Steel plates split the arc in a breaker pole. They need a side piece at either edge that holds them and shields the case. The datum is the middle of the plate stack, seen from the side.

- Eleven plates, 0.8 mm thick at 1.7 mm pitch along x, each 15 mm high.
- Each plate has two tabs at its edge, 3 mm high, centred at y = -3 and y = 4 mm. The stack must hold together while it is handled.
- Between the plates' edges and the case wall there is 1.25 mm.
- Metal arc runners stand at x = -9.75 and x = 9.75 mm. The second one also slopes away below the plates, through (9.7, -9.6) and (-1, -15.9).
- The arc comes up to the plates from below, so the side wall needs cover down to about y = -15 mm.
- The surface meets the arc itself and must not turn conductive.
- Both sides use the same piece: 3,000,000 a year.

Most plastics char in an arc and can then conduct. Vulcanised fibre gives off gas that helps cool the arc and leaves little conducting residue. It comes as sheet, so I die cut the piece flat from 1 mm stock, which fits the 1.25 mm beside the plates.

Twenty-two slots take the tabs. They are 0.76 mm wide for 0.8 mm plates, so the stack holds together by a light press. The webs between slots are 0.94 mm, nearly the sheet's thickness, and survive cutting.

The outline is 19.4 mm wide, to fit between the upright runners. It ends just above the plates at y = 8 mm but runs down to -15 mm, so that one piece also lines the chamber below them. Its lower corner is cut off along the sloping runner and clears it. The piece is flat and either face can meet the arc, so one piece serves both sides.

CAD program (build123d, mm):

```python
"""Chute cheek. Carries the splitters, and runs on downward as the arc chamber's liner."""

from build123d import *

SPLITTERS = 11
SPLITTER_PITCH = 1.7
SPLITTER_T = 0.8
TAB_W, TAB_Y, LINER_T = 3, (-3, 4), 1
SPLITTER_X = [SPLITTER_PITCH * (i - (SPLITTERS - 1) / 2) for i in range(SPLITTERS)]

with BuildPart() as part:
    with BuildSketch() as sheet:
        Polygon((-9.7, -15), (-1, -15), (9.7, -8.5), (9.7, 8), (-9.7, 8), align=None)
        fillet(sheet.vertices(), 0.5)
        with Locations(*[(x, y) for x in SPLITTER_X for y in TAB_Y]):
            Rectangle(SPLITTER_T - 0.04, TAB_W, mode=Mode.SUBTRACT)
    extrude(amount=LINER_T / 2, both=True)

result = part.part
```
